- Locks a cam lever shut on a hose cap, so that a snag can't open it. Pushed in and pulled out by hand.
- Datum: the common axis of two 3 mm holes, one in each of two plastic ears. The ears' outer faces are 30 mm apart, the gap between them is 12.7 mm, and their tips end 3.4 mm from the axis.
- The lever, 12 mm wide, pushes on the part in the gap with up to 174 N, square to the axis.
- It must hold itself in place on the ears.
- When not in use it hangs on a ring of two 2 mm wires side by side, 4.05 mm wide.
- The closed cap passes through a 120 mm sleeve; the hole axis is 37.8 mm from the cap's centre.
- Outdoors, wet. 100,000 a year.

One bent wire can be the bolt, the catch and the grip. Its straight leg, 45.5 mm long, goes through both ears. At 1.6 mm diameter it passes the 3 mm holes easily. The lever's push bends it across the gap: 87 N x 3.35 mm / 0.40 mm³ = about 730 MPa, which needs spring steel.

The second leg is wavy. Two bends come within 0.2 mm of the straight leg, and the hump between them stands 5.3 mm clear. The hump straddles the far ear, with one bend in the gap and the other beyond the outer face. The flared end rides up over the ear's tip on the way in.

The loop is 6.8 mm inside, so it hangs freely on the 4.05 mm ring and gives the fingers a hold. The tightest bends have a 2.4 mm inside radius, 1.5 wire diameters, to avoid cracking. Zinc plating keeps off rust, and baking prevents brittleness.

CAD program (FreeCAD, mm):

```python
"""Safety clip. The centre of the loop is the origin, and the straight leg points along -x."""

import math

import FreeCAD as App
import Part
from FreeCAD import Vector

CLIP_WIRE, CLIP_LEG, CLIP_LOOP, CLIP_LOOP_ANGLE, CLIP_BEND = 1.6, 45.5, 4.2, 209, 3.2
CLIP_WAVE = [(11.8, -57), (9.3, 50), (12.5, -53), (6.3, 0)]  # each straight after the loop, and the bend that ends it


def polar(length, heading):
    """Vector of the given length along heading (degrees)."""
    direction = math.radians(heading)
    return Vector(length * math.cos(direction), length * math.sin(direction), 0)


def bend(path, start, radius, heading, angle):
    """Add an arc that leaves along heading and turns by angle (degrees, positive to the left). Return its end."""
    middle, end = [
        start + polar(2 * radius * math.sin(math.radians(abs(turn) / 2)), heading + turn / 2)
        for turn in (angle / 2, angle)
    ]
    path.append(Part.Arc(start, middle, end).toShape())
    return end


leg_end = Vector(-CLIP_LEG, -CLIP_LOOP, 0)
point = Vector(0, -CLIP_LOOP, 0)
path = [Part.makeLine(leg_end, point)]
point = bend(path, point, CLIP_LOOP, 0, CLIP_LOOP_ANGLE)
heading = CLIP_LOOP_ANGLE
for length, angle in CLIP_WAVE:
    end = point + polar(length, heading)
    path.append(Part.makeLine(point, end))
    point = end
    if angle:
        point = bend(path, point, CLIP_BEND, heading, angle)
        heading += angle

profile = Part.Wire([Part.makeCircle(CLIP_WIRE / 2, leg_end, Vector(1, 0, 0))])
result = Part.Wire(path).makePipeShell([profile], True, False)
Part.show(result)
```
